- Holds the battery down in a mower's sealed housing and carries the main circuit board above it.
- Datum: housing floor under the battery's centre; x across, y along, z up; mm.
- Battery: 138 (x) × 69 (y) × 58 high, 1.1 kg, located sideways by ribs on the floor, 12 high; those at its ends reach out to x ±71.7.
- A foam pad, 90 × 44 × 6, goes between battery and this part, and should be squeezed by about 2.
- Four plastic bosses for 3.5 screws: (±83, ±25), tops at z 8.
- Board: 150 × 84, M3 holes at (±55, ±30), on 6 mm press-in standoffs.
- Shock when the mower is dropped or tipped over: 10 g, about 110 N upward from the battery.
- 4,000 a year, at low cost and without a press tool.

A hat-shaped strap does both jobs with one sheet. I cut it by laser from 1.2 mm galvanised steel and bend it four times; inside a sealed housing the zinc is protection enough.

Its underside lies 62 mm above the floor. Over a 58 mm battery that leaves 4 mm for the 6 mm pad, which is the squeeze asked for and takes up the battery's tolerance. The legs stand 146 mm apart, 4 mm clear of the battery on each side, since the floor's ribs, which already locate it, stand in that gap. The legs clear the ribs by 1.3 mm.

At 76 mm wide, the top covers the battery and has room for the four standoffs, pressed into 4.2 mm holes. The feet reach out to x 90. Their screws lie outside the board's edge at x 75, so strap and board lift out together. The screw holes are 4.3 mm, which forgives small errors in the bends. The strap itself weighs 0.2 kg and the board about 0.1 kg, so with the battery a 10 g shock pulls with about 137 N, or 34 N on each screw.

The model, in build123d:

```python
"""Battery strap. A hat that holds the pack down and carries the main board on four standoffs.
Here z = 0 lies 58 mm below the housing floor; x and y start under the battery's centre."""

from build123d import *

SIDES = (1, -1)  # left, right
CORNERS = [(sx, sy) for sy in (-1, 1) for sx in SIDES]  # left front, right front, left rear, right rear
TUB_WALL = 3
TUB_UNDER = 55
TUB_FLOOR = TUB_UNDER + TUB_WALL
PACK = (138, 69, 58)
PAD_T = 6
PAD_SQUEEZE = 2
HAT_T, HAT_R, HAT_IN, HAT_TOE, HAT_W, HAT_SEAT = 1.2, 1.2, 73, 90, 76, 66
HAT_UNDER = TUB_FLOOR + PACK[2] + PAD_T - PAD_SQUEEZE
HAT_SCREWS = [(sx * 83, sy * 25) for sx, sy in CORNERS]
MAIN_SCREWS = [(sx * 55, sy * 30) for sx, sy in CORNERS]
CLEAR = 3.9


def folded(line, thickness, radius, width):
    """Sheet bent along a middle line of (x, z) corners, 'width' wide about the XZ plane."""
    with BuildPart() as part:
        with BuildSketch(Plane.XZ):
            with BuildLine():
                FilletPolyline(*line, radius=radius + thickness / 2)
            trace(line_width=thickness)
        extrude(amount=width / 2, both=True)
    return part.solid()


def hat_line():
    x, top, foot = HAT_IN + HAT_T / 2, HAT_UNDER + HAT_T / 2, HAT_SEAT + HAT_T / 2
    return [(-HAT_TOE, foot), (-x, foot), (-x, top), (x, top), (x, foot), (HAT_TOE, foot)]


with BuildPart() as strap:
    add(folded(hat_line(), HAT_T, HAT_R, HAT_W))
    with BuildSketch():
        with Locations(*HAT_SCREWS):
            Circle(CLEAR / 2 + 0.2)
        with Locations(*MAIN_SCREWS):
            Circle(2.1)
    extrude(amount=130, mode=Mode.SUBTRACT)

result = strap.part
```
